A bending joint of a robot hand has its motor and circuit board in a small case. This part closes the case's back and holds the pin on which the link's free cheek turns. Datum: output axis, z toward the output, millimetres.

- Body face at z −6.2; outline x −7.5 to 26.5, y ±9.8.
- Motor: 12 diameter at (19.65, −0.58), tail at z −10.8, solder tags to −12.3.
- Board parts: x −2.3 to 14.1, down to z −9.4. Plugs enter from the −y side.
- Pin: 3 diameter on the axis, inner end at z −9.5; 150 N across it at z −12.65.
- The cheek turns between z −11.75 and −13.75 round the pin, with an end 5.9 past it: round about the pin toward +y, and a corner of 4 radius at y −9.8, which turns up to 11° toward the motor; its bush has a collar that reaches z −11.55; a 2 mm plate is screwed on at z −11.75 from x 22.5.
- Body dowels: 1 diameter, 3 proud, at (−6.45, 0) and (25.2, −5.3).
- M1.6 screws: (−5.1, ±7.6), (24.5, ±7.6).
- 500 a year.

The pin decides the thickness. Board parts need room to z −9.5 and the collar of the cheek's bush turns from −11.55, so I put the outer face at −11.5 and get a 2 mm wall. A 2.97 hole holds the pin 0.03 tight. The mean pressure is 150 / (2.97 x 2) = 25 MPa. The load hangs 2.15 mm off the wall's middle, which raises the edge to about 190 MPa; 6061-T6 bears that, without much to spare.

The motor's tags reach deeper than the wall allows, so a hump from x 8.5 to 22.4 goes out to −13.75, hollowed to −12.8 for the leads. It stays clear of the cheek's round end, and of its corner by 1.6 mm at 11°. Beyond the hump a ledge at −11.75 takes the screwed plate.

The −y flank is open from x −2.4 to 14.2, so plugs go in with the case closed. Notches sink the two screw heads near the pin below the cheek. The dowel holes are 1.05 wide and 3.1 deep. All of it is milled from stock.

The part in FreeCAD (millimetres):

```python
"""Rear cover right."""

import math
import FreeCAD as App
import Part
from FreeCAD import Vector

THREADS = {1.6: (0.35, 1.8, 3, 1.5, 3.4), 2: (0.4, 2.2, 3.8, 1.5, 4.2), 2.5: (0.45, 2.8, 4.5, 2, 5), 3: (0.5, 3.4, 5.5, 2.5, 6), 4: (0.7, 4.3, 7, 2.5, 7.3)}
SMALL = 1.6
NEAR, FAR, HALF = -7.5, 26.5, 9.8
NOSE_R, TAIL_R = 3, 1
SEAM, TOP = 6.2, 13.75
REAR_FACE = -11.5
REAR_LEDGE = -11.75
HUMP_FROM, HUMP_TO, HUMP_R = 8.5, 22.4, 6
SCREW_Y, NOSE_SCREW_X, LEDGE_SCREW_X = 7.6, -5.1, 24.5
NOSE_SCREWS = [(NOSE_SCREW_X, side * SCREW_Y) for side in (1, -1)]
LEDGE_SCREWS = [(LEDGE_SCREW_X, side * SCREW_Y) for side in (1, -1)]
NOTCH_Z, NOTCH_R = 7.4, 1.8
MODULE = 0.3
STAGES = ((41, 9), (36, 8), (36, 8), (32, 8))  # teeth of the wheel and of its pinion
STAGE_ANGLES = (16, -49, 61, -35)  # from each wheel to the pinion that drives it
DOWEL_L = 6
REAR_DOWELS = [(-6.45, 0), (25.2, -5.3)]
PIN_BORE = 1.05
PIN_MOUTH = 1.5
END_PLAY = 0.1
AXLES = [(0, 0)]
for teeth, angle in zip(STAGES, STAGE_ANGLES):
    centres = MODULE * sum(teeth) / 2
    AXLES.append((AXLES[-1][0] + centres * math.cos(math.radians(angle)), AXLES[-1][1] + centres * math.sin(math.radians(angle))))
MOTOR_AT = AXLES[-1]
MOTOR_L = 15
MOTOR_FACE = 4.2
MOTOR_BORE = 12.06
MOTOR_REAR = MOTOR_FACE - MOTOR_L
REAR_ROOM = -9.5
LEAD_ROOM = -12.8
WINDOW = (-2.4, 14.2)
IDLER_SEAT = 2.97


def outline(*corners):
    """A polygon; a corner's third number is its radius."""
    points = [Vector(c[0], c[1], 0) for c in corners]
    starts, ends, arcs = [], [], []
    for i, (x, y, *radius) in enumerate(corners):
        p = points[i]
        if not radius:
            starts.append(p)
            ends.append(p)
            arcs.append(None)
            continue
        r = radius[0]
        before = (points[i - 1] - p).normalize()
        after = (points[(i + 1) % len(points)] - p).normalize()
        half = before.getAngle(after) / 2
        start = p + before * (r / math.tan(half))
        end = p + after * (r / math.tan(half))
        middle = p + (before + after).normalize() * (r / math.sin(half) - r)
        starts.append(start)
        ends.append(end)
        arcs.append(Part.Arc(start, middle, end).toShape())
    edges = []
    for i, arc in enumerate(arcs):
        if arc:
            edges.append(arc)
        edges.append(Part.LineSegment(ends[i], starts[(i + 1) % len(points)]).toShape())
    return Part.Face(Part.Wire(edges))


def panel(x0, x1, y0, y1):
    return outline((x0, y0), (x1, y0), (x1, y1), (x0, y1))


def both_sides(*corners):
    """An outline that is symmetric about the x axis."""
    return outline(*corners, *[(x, -y, *radius) for x, y, *radius in reversed(corners)])


def disc(d, at, z0, z1):
    return Part.makeCylinder(d / 2, z1 - z0, Vector(at[0], at[1], z0))


def pad(face, z0, z1):
    """An extrusion between two heights."""
    return face.translated(Vector(0, 0, z0)).extrude(Vector(0, 0, z1 - z0))


def clear(thread):
    return THREADS[thread][1]


def pin_hole(d, at, mouth, floor):
    """A blind hole along z with a spotted mouth"""
    sink = (PIN_MOUTH - d) / 2 / math.tan(math.radians(59))
    spot = Part.makeCone(PIN_MOUTH / 2, d / 2, sink, Vector(at[0], at[1], mouth), Vector(0, 0, -1))
    return spot.fuse(disc(d, at, floor, mouth - sink))


def case_outline():
    return both_sides((NEAR, HALF, NOSE_R), (FAR, HALF, TAIL_R))


def hump_outline():
    return both_sides((HUMP_FROM, HALF, HUMP_R), (HUMP_TO, HALF))


def ledge_outline():
    return both_sides((HUMP_TO, HALF), (FAR, HALF, TAIL_R))


def notch_outline(side):
    x, y = NOSE_SCREW_X + NOTCH_R, SCREW_Y - NOTCH_R
    return outline((x, side * y, NOTCH_R), (x, side * HALF, NOTCH_R), (0, side * HALF), (0, side * (HALF + 1)),
                   (NEAR - 1, side * (HALF + 1)), (NEAR - 1, side * y))


side = -1

x0, x1 = WINDOW
cover = pad(case_outline(), REAR_FACE, -SEAM)
cover = cover.fuse(pad(hump_outline(), -TOP, REAR_FACE))
cover = cover.fuse(pad(ledge_outline(), REAR_LEDGE, REAR_FACE)).removeSplitter()

# Rooms of the board's parts, the motor's tail and its leads
pockets = [
    pad(both_sides((-5, 4.9, 1.1), (x0, 4.9, 1), (x0, 7.7, 1.1), (x1, 7.7, 1.1)), REAR_ROOM, -SEAM),
    disc(MOTOR_BORE, MOTOR_AT, MOTOR_REAR - END_PLAY, -SEAM),
    pad(both_sides((HUMP_FROM + 1, 4.5, 1.6), (13.8, HALF - 1, 1.6), (HUMP_TO - 1, HALF - 1, 1.6)), LEAD_ROOM, -SEAM),
]
# A cover's holes leave end play.
for at in REAR_DOWELS:
    pockets.append(pin_hole(PIN_BORE, at, -SEAM, -SEAM - DOWEL_L / 2 - END_PLAY))
pockets.append(pad(panel(x0, x1, 0, side * HALF), REAR_ROOM, -SEAM))
pockets.append(disc(IDLER_SEAT, (0, 0), -TOP, -SEAM))
for flank in (1, -1):
    pockets.append(pad(notch_outline(flank), -TOP, -NOTCH_Z))
for at in NOSE_SCREWS + LEDGE_SCREWS:
    pockets.append(disc(clear(SMALL), at, -TOP, -SEAM))

for pocket in pockets:
    cover = cover.cut(pocket)

result = cover.removeSplitter()
Part.show(result)
```
